- Stiffens and guards the curved end of a steel sheet that carries pallets on a turntable.
- The sheet is 4 mm thick and 676 mm wide. Its end is an arc of 565 mm radius across the full width.
- Datum: the sheet's underside. When the lift is down, a plastic body shell lies 28 mm below it.
- No pallet load reaches this edge, but hands and knocks do.
- The sheet turns and travels close to people, so nothing may stand out past its outline.
- Indoor use, 400 a year.

A bare 4 mm edge is thin to the hand and bends when knocked. A strip welded to it, on edge, cures both.

The strip is 3 x 18 mm S235. Standing upright it has 3 x 18³/12 = 1,460 mm⁴, as much as a 270 mm wide band of the sheet itself. It stands on top of the sheet, flush with the same arc, and so leaves the full 28 mm to the shell when the lift is down. Hung under the sheet it would leave 10 mm. That is 15 mm too little: the sinking sheet closes this gap on any finger in it, and ISO 13854 asks for 25 mm. There is room on top: the pallet rests on beams 182 mm high, whose ends clear the strip by 5 mm. Fingers then meet the sheet's own lower corner, so the sheet's designer is asked to break it by 0.3 mm all round. The strips along the sheet's straight sides hang 18 mm under it and leave the same 10 mm, so their designer is asked to put them on top too. A whole hand needs 100 mm, which even the bare sheet doesn't leave, so the vehicle must guard against that by other means.

It is laser-cut flat and rolled so that its outer face follows the 565 mm arc, flush with the sheet. It spans 73.5°, the full width, in one piece about 725 mm long.

Fingers meet the strip's free edge, so both its corners are broken by 0.3 mm. The rolled strip is too long to tumble and awkward to clamp, so this is done by hand on a flap wheel before welding. Black powder coating follows on the finished carrier.

The part in build123d (millimetres):

```python
"""Carrier end rim."""

import math
from build123d import *

CARRIER_HALF_W = 338
CARRIER_END_R = 565
CARRIER_T = 4  # the rim stands on top of the sheet, so that the gap to the shell stays wide enough for fingers
RIM_T, RIM_H = 3, 18
RIM_BREAK = 0.3  # the end rims' free edge, broken by hand
RIM_ANGLE = math.degrees(math.asin(CARRIER_HALF_W / CARRIER_END_R))

with BuildPart() as rim:
    with BuildSketch(Plane.XZ.rotated((0, 0, -RIM_ANGLE))):
        with Locations((CARRIER_END_R, CARRIER_T)):
            Rectangle(RIM_T, RIM_H, align=(Align.MAX, Align.MIN))
    revolve(axis=Axis.Z, revolution_arc=2 * RIM_ANGLE)
    chamfer(rim.edges().filter_by(GeomType.CIRCLE).group_by(Axis.Z)[-1], RIM_BREAK)

result = rim.part
```
